A warning lamp hangs under the far end of a rail cart, and needs something to hang from. The cart's two girders have flat inner webs of mild steel, 1,150 mm apart; the support spans from one to the other and is welded to both. Zero is the cart's centreline.

The lamp's axis is at X = 150. Its round foot is 164 mm across and 8 mm thick at the screws, and is held by two M6 x 16 screws from below, at X = 78 and X = 222. A cable gland of 24 mm diameter stands up from its middle, and the cable leaves above. Lamp and cage weigh 1.3 kg, and shake when the cart meets its buffers.

Free room: 300 mm along the track, and 85 mm above the lamp's mounting face. Sixty a year.

The span, not the lamp, decides the shape: a flat strip 1,150 mm long would tremble at every knock. I press a channel from 8 mm S235 with its flanges up, so that the lamp gets a flat face below and the cable lies in the trough above.

The channel is 220 mm wide, which leaves a flat of 180 mm between its bends for the 164 mm foot. Its flanges are 60 mm high, and its bends have 12 mm inside radius. It is far stiffer than 1.3 kg requires.

The thickness suits the screws: of their 16 mm, 8 pass the foot and 8 fill the tapped plate, so no nuts are needed in the trough. The gland passes a 28 mm hole with 2 mm all round. All holes are laser cut in the flat; the M6 pair is then tapped, and the shelf is welded in and painted with the frame.

The model, in CadQuery:

```python
"""Lamp shelf. The far lamp hangs under it"""

import cadquery as cq

FRAME_W = 1780
GIRDER_W = 330
LIP = 15
WEB_IN = FRAME_W / 2 - GIRDER_W + LIP
CHANNEL_T, CHANNEL_R = 8, 12  # plate thickness, inside radius of the bends
SHELF_W = 220
SHELF_H = 60
FAR_LAMP_X = 150
LAMP_SCREW = 72
LAMP_HOLE = 28


def rounded_block(width, height, radius):
    """A block along X with its two lower long edges rounded."""
    return (
        cq.Workplane("XY")
        .box(2 * WEB_IN, width, height, centered=(True, True, False))
        .edges("|X and <Z")
        .fillet(radius)
    )


def hung_holes(x, pitch):
    return [(x, 0, LAMP_HOLE), (x - pitch, 0, 6), (x + pitch, 0, 6)]


width = SHELF_W
height = SHELF_H
holes = hung_holes(FAR_LAMP_X, LAMP_SCREW)

inside = rounded_block(width - 2 * CHANNEL_T, height, CHANNEL_R).translate((0, 0, CHANNEL_T))
part = rounded_block(width, height, CHANNEL_R + CHANNEL_T).cut(inside)

for x, y, d in holes:
    part = (
        part.copyWorkplane(cq.Workplane("XY", origin=(0, 0, height)))
        .pushPoints([(x, y)])
        .hole(d)
    )

result = part
```
